- Guides the ram of a welding gun.
- Datum: the lower face of the actuator's aluminium housing, which has a 50 mm bore, 68 deep from there, and 48 above it.
- Ram: 35.9 across, hard-chromed, moving at up to 300 mm/s. A collar on it, 45 across, comes down to 73 above the datum.
- Below the datum a guide block is screwed on. It has a recess, 44 across and 3.5 deep, and must line up with this guide.
- The electrode stands 47 mm beside the ram's axis. It pushes with 3.6 kN at each weld, and 6 kN at most.
- Grease from the ball screw above; a wiper below keeps the spatter out.
- 1,500 needed each year.

The electrode pushes off centre, so this guide works against tilting: 6 kN × 47 mm = 282 N m at worst. Length helps by its square. I use the whole depth of the bore and add a 3 mm spigot, 71 in all. The pressure at the ends is then 6 × 282,000 / (36 × 71²) = 9 MPa, even if the block below takes nothing. The top stays 5 mm clear of the ram's collar.

Phosphor bronze runs well on chrome with little grease. The outside is 50.08, a press fit in the 50 bore. The inside is turned to 36.06 and closes a little when pressed in, so some of its 0.16 play on the ram goes.

The spigot of 43.97 stands out below and centres the guide block. Spigot, inside and outside are turned in one chucking from bronze tube, so the wall of 7 mm is even all round and the block lines up with the bore.

The model, in build123d:

```python
"""Ram bush, with z up. The datum, the lower face of the housing, lies at z = -140."""

import math
from typing import NamedTuple
from build123d import *

CUT = Mode.SUBTRACT
AXES = {"X": Vector(1, 0, 0), "Y": Vector(0, 1, 0), "Z": Vector(0, 0, 1)}
TAPER = 0.1  # 1:10 on the diameter, for taper holes; this piece has none


class Round(NamedTuple):
    """A turned section. Each side is (z, step, step, ...), where a step is (diameter, up to z), or (diameter, diameter, up to z) for a cone."""
    outside: tuple
    inside: tuple = ()
    edge: float = 0.5

    @property
    def ends(self):
        return self.outside[0], self.outside[-1][-1]

    def side(self, inner):
        """The corners (radius, z) of one side, with the outer ones chamfered."""
        z, *steps = (self.inside or (self.ends[0], (0, self.ends[1]))) if inner else self.outside
        far, corners, chamfered = 1000 if inner else -1000, [], []
        for step in steps:
            corners += [p for p in ((step[0] / 2, z), (step[-2] / 2, step[-1])) if p not in corners[-1:]]
            z = step[-1]
        for a, b, c in zip([(far, corners[0][1]), *corners], corners, [*corners[1:], (far, z)]):
            back, on = Vector(a) - Vector(b), Vector(c) - Vector(b)
            if b[0] and back.normalized().cross(on.normalized()).Z * (1 if inner else -1) > 0.95:
                size = min(self.edge, 0.4 * back.length, 0.4 * on.length)
                chamfered += [(b[0] + size * way.X, b[1] + size * way.Y) for way in (back.normalized(), on.normalized())]
            else:
                chamfered.append(b)
        return chamfered


ACTUATOR_ENDS = (-140, 205)
RAM_BUSH = Round((-143, (43.97, ACTUATOR_ENDS[0]), (50.08, -72)), (-143, (36.06, -72)))  # it centres the ram guide, and both take the moment of the offset electrode


def outline(corners):
    """A sketch through corners (u, v), or (u, v, radius) where they are rounded."""
    points = [corner[:2] for corner in corners]
    clockwise = sum(a[0] * b[1] - a[1] * b[0] for a, b in zip(points, points[1:] + points[:1])) < 0
    with BuildSketch() as sketch:
        Polygon(*(points[::-1] if clockwise else points), align=None)
        for u, v, radius in (corner for corner in corners if len(corner) == 3):
            fillet(sketch.vertices().sort_by_distance((u, v, 0))[0], radius)
    return sketch.sketch


def slot(spot, length, width, angle=0):
    with BuildSketch() as sketch:
        with Locations(spot):
            SlotOverall(length, width, rotation=angle)
    return sketch.sketch


def across(axis, level):
    return {"X": Plane.YZ.offset(level), "Y": Plane.XZ.offset(-level), "Z": Plane.XY.offset(level)}[axis]


def pad(sketch, axis, start, end, mode=Mode.ADD, draft=0, crown=0, rounded=0, at=Location()):
    """Extrudes a sketch along an axis. crown rounds the far edge, rounded both edges."""
    way = AXES[axis] * math.copysign(1, end - start)
    solids = []
    for flat in (across(axis, start) * sketch).faces():
        flat = flat if flat.normal_at().dot(way) > 0 else -flat
        solid = extrude(flat, abs(end - start), taper=draft, mode=Mode.PRIVATE).solid()
        if crown or rounded:
            levels = solid.edges().group_by(Axis((0, 0, 0), way))
            solid = solid.fillet(crown or rounded, levels[-1] + (levels[0] if rounded else []))
        solids.append(at * solid)
    add(solids, mode=mode)


def spin(corners, at=Location(), mode=Mode.ADD):
    """Revolves a section of corners (radius, z) about the z of a place."""
    add(at * revolved(corners), mode=mode)


def turn(section, at=Location(), mode=Mode.ADD):
    corners = section.side(False) + section.side(True)[::-1]
    spin([b for a, b in zip(corners[-1:] + corners, corners) if a != b], at, mode)


def revolved(corners):
    return revolve(Plane.XZ * outline(corners), Axis.Z, mode=Mode.PRIVATE).solid()


def drill(*sets, within=Location()):
    tools = []
    for holes in sets:
        radius, depth = holes.d / 2, holes.depth
        corners = [(0, 0), (radius, 0), (radius, -depth), (0, -depth)]
        if holes.kind == "blind":
            corners[-1] = (0, -depth - 0.6 * radius)
        if holes.kind == "taper":
            corners[2] = (radius - TAPER * depth / 2, -depth)
        if holes.kind == "reamed":
            corners[1:2] = [(radius + 0.4, 0), (radius, -0.4)]
        if holes.kind == "tapped":
            core, deep = holes.drilled
            corners[-1:] = [(core / 2, -depth), (core / 2, -deep), (0, -deep - 0.3 * core * (core <= 25))]
        hole = revolved(corners)
        tools += [place * hole for place in holes.within(within).places]
    if tools:
        add(tools, mode=CUT)


def keyseat(key):
    for side in key.sides:
        pad(slot((0, key.z), key.length, key.width, 90), "X", key.shaft / 2 - key.sunk, key.shaft / 2 + 1, CUT, at=side)


def turned(section, *holes, within=Location(), keys=()):
    """A turned piece with its holes and keyseats."""
    with BuildPart() as piece:
        turn(section)
        drill(*holes, within=within)
        for key in keys:
            keyseat(key)
    return piece.part


result = turned(RAM_BUSH)
```
